The wrist of a robot tilts in a fork. On one side it needs a hollow pivot, through which a small shaft drives the tool axis. Distances are outwards from the wrist's cheek.
- Cheek: bore 24, three M4 on radius 26 at 0, 90 and 180°. Shims of 0.3 to 0.8 go in between, to set a mitre gear.
- Fork: ball bearing 30 × 42 × 7, from 11 to 18. The part goes in through a bore of 66.
- Shaft: Ø8, in two bearings 8 × 16 × 5; the first begins at 0. A wave washer 0.9 high preloads the second outwards. Between them a spacer of Ø10 sits on the shaft, and a seal 10 × 14 × 3 that runs on it keeps gear grease off the belt.
- A belt pulley turns from 21.5 on.
- Radial load: about 1.2 kN at the peak torque of the drive that rolls the forearm.
- Count: one per robot, 200 a year.

Three seats must run true to one another, so this is a turned part. C45 can be ground where the fork's bearing sits. Strength isn't the question: 1.2 kN, 10.5 mm from the flange, bends a neck of Ø34 with less than 4 MPa.

Outside, a pilot of Ø24 centres it in the cheek. The flange is Ø63 and passes the 66 bore with 1.5 all round. A neck of Ø34 gives the bearing its shoulder at 11, and the Ø30 journal ends at 19, 2.5 short of the pulley.

Inside, the first bearing is pressed in against a shoulder of Ø13. The seal sits behind that shoulder, from 8 on. The second bearing lies at the outer end, 9 mm from the first, which is as far apart as the length allows. Its seat is 0.02 wider, so the ring slides and the wave washer can load it.

Drawn on a 0.5 shim, the flange is 3.5 thick, with three 4.5 holes.

The part in CadQuery (millimetres):

```python
"""J5 trunnion."""

import math
import cadquery as cq

SHAFT_PRESS, HOUSING_PRESS = 0.012, 0.01  # of the seats of small bearings
CLEARANCE = {3: 3.4, 4: 4.5, 5: 5.5, 6: 6.6, 8: 9, 10: 11, 12: 13.5, 16: 18}
CROSS_SEAL_OUTSIDE = 14
J5_BEARING_BORE = 30
BEARING_688_OUTSIDE, BEARING_688_WIDTH = 16, 5
SPRING_688 = (15.6, 12.8, 0.2, 0.9)
TRUNNION_BOLTS = [(26, 0), (0, 26), (-26, 0)]
TRUNNION_PILOT = 24
TRUNNION_L, TRUNNION_SHOULDER, TRUNNION_R, TRUNNION_FLANGE = 19, 11, 31.5, 4
TRUNNION_SHIM_THICKNESS = 0.5
CROSS_SEAL_Z, CROSS_SEAL_SHOULDER = 8, 13  # the seal between the two bearings keeps the gears' grease off the belt
TRUNNION_JOURNAL = J5_BEARING_BORE + SHAFT_PRESS
TRUNNION_BORE = BEARING_688_OUTSIDE - HOUSING_PRESS
TRUNNION_SLIDE = BEARING_688_OUTSIDE + 0.01
TRUNNION_SPRING_Z = TRUNNION_L - BEARING_688_WIDTH - SPRING_688[3]  # the outer bearing slides, and a wave washer loads it the way the mitre gear pushes
TRUNNION = [
    (TRUNNION_BORE / 2, -3, 0.3),
    (TRUNNION_PILOT / 2 - 0.01, -3, 0.5),
    (TRUNNION_PILOT / 2 - 0.01, TRUNNION_SHIM_THICKNESS),
    (TRUNNION_R, TRUNNION_SHIM_THICKNESS, 0.3),
    (TRUNNION_R, TRUNNION_FLANGE, 0.3),
    (17, TRUNNION_FLANGE),
    (17, TRUNNION_SHOULDER),
    (TRUNNION_JOURNAL / 2, TRUNNION_SHOULDER),
    (TRUNNION_JOURNAL / 2, TRUNNION_L, 0.5),
    (TRUNNION_SLIDE / 2, TRUNNION_L, 0.3),
    (TRUNNION_SLIDE / 2, TRUNNION_SPRING_Z),
    (CROSS_SEAL_OUTSIDE / 2, TRUNNION_SPRING_Z, 0.3),
    (CROSS_SEAL_OUTSIDE / 2, CROSS_SEAL_Z),
    (CROSS_SEAL_SHOULDER / 2, CROSS_SEAL_Z),
    (CROSS_SEAL_SHOULDER / 2, BEARING_688_WIDTH),
    (TRUNNION_BORE / 2, BEARING_688_WIDTH),
]


def broken(profile):
    """A turned piece's section (r, z), with a chamfer at each corner that has a third number."""
    points = []
    for before, corner, after in zip(profile[-1:] + profile[:-1], profile, profile[1:] + profile[:1]):
        for other in (before, after) if len(corner) > 2 else ():
            share = corner[2] / math.dist(corner[:2], other[:2])
            points.append((corner[0] + (other[0] - corner[0]) * share, corner[1] + (other[1] - corner[1]) * share))
        points += [corner] * (len(corner) == 2)
    return points


piece = cq.Workplane("XZ").polyline(broken(TRUNNION)).close().revolve(360, (0, 0, 0), (0, 1, 0))

screws = (
    cq.Workplane("XY", origin=(0, 0, TRUNNION_FLANGE + 1))
    .pushPoints(TRUNNION_BOLTS)
    .circle(CLEARANCE[4] / 2)
    .extrude(-(TRUNNION_FLANGE + 2))
)

result = piece.cut(screws)
```
